- Clamps a 4 mm steel flange against the shoulder of an air cylinder's front cover.
- Datum: the flange's front face. The cover's aluminium nose stands 9 mm out of it, threaded M26 x 1.5, with a 1 mm chamfer at the tip.
- The nut lies inside a 40 mm round opening in the customer's panel and must clear it.
- Load: 804 N along the axis, in pulses, with short blows of about 2.6 kN at the end of the stroke. The clamp must not open.
- It is tightened with an ordinary spanner before the cylinder goes into the panel, either face first.
- Indoor factory air, -10 to 70 °C.
- 20,000 a year.

A hexagon of 32 mm suits a common spanner. It is 37 mm across corners, so it clears the 40 mm opening by about 1.5 mm all round, and it leaves 3 mm of wall outside the 26 mm thread.

The height is 8 mm, which ends 1 mm short of the nose's tip and so uses every full thread that stands out of the flange. That length matters because the mating thread is aluminium.

At this volume the nut is cold formed from C10C, pierced, tapped and nickel plated. To keep the clamp closed under a 2.6 kN blow, it needs at least 0.2 x 0.026 m x 2,600 N = 14 N m of tightening.

Both faces have 30° chamfers that start at 31.5 mm, and both ends of the bore are eased by 0.3 mm. It can therefore go on either way round, and no corner digs into the flange.

The model, in build123d:

```python
"""Mounting nut."""

import math
from build123d import *

EDGE = 0.3
NOSE_D = 26  # M26 x 1.5, ISO 261, with a 26 h8 pilot at its root
NUT_FLATS = 32
NUT_T = 8
NUT_CHAMFER_ANGLE = 30
NUT_FACE_D = NUT_FLATS - 0.5


def half_section(*corners):
    """The half section of a round piece about z, from its corners as (diameter, z)."""
    with BuildSketch(Plane.XZ) as section:
        with BuildLine():
            Polyline(*[(d / 2, z) for d, z in corners], close=True)
        make_face()
    return section.sketch


def rim(builder, d, z):
    """The round edges of diameter d at height z."""
    return [e for e in builder.edges().filter_by(GeomType.CIRCLE) if abs(2 * e.radius - d) < 1e-3 and abs(e.arc_center.Z - z) < 1e-3]


def nut_corners():
    """The nut's size across corners, and how far the chamfer falls there."""
    across = NUT_FLATS / math.cos(math.pi / 6)
    return across, (across - NUT_FACE_D) / 2 * math.tan(math.radians(NUT_CHAMFER_ANGLE))


across, fall = nut_corners()
with BuildPart() as nut:
    with BuildSketch():
        RegularPolygon(NUT_FLATS / 2, 6, major_radius=False)
    extrude(amount=NUT_T)
    beyond = 2 * across - NUT_FACE_D
    revolve(half_section((0, 0), (NUT_FACE_D, 0), (beyond, 2 * fall), (beyond, NUT_T - 2 * fall), (NUT_FACE_D, NUT_T), (0, NUT_T)),
            Axis.Z, mode=Mode.INTERSECT)
    Hole(NOSE_D / 2)
    chamfer(rim(nut, NOSE_D, 0) + rim(nut, NOSE_D, NUT_T), EDGE)

result = nut.part
```
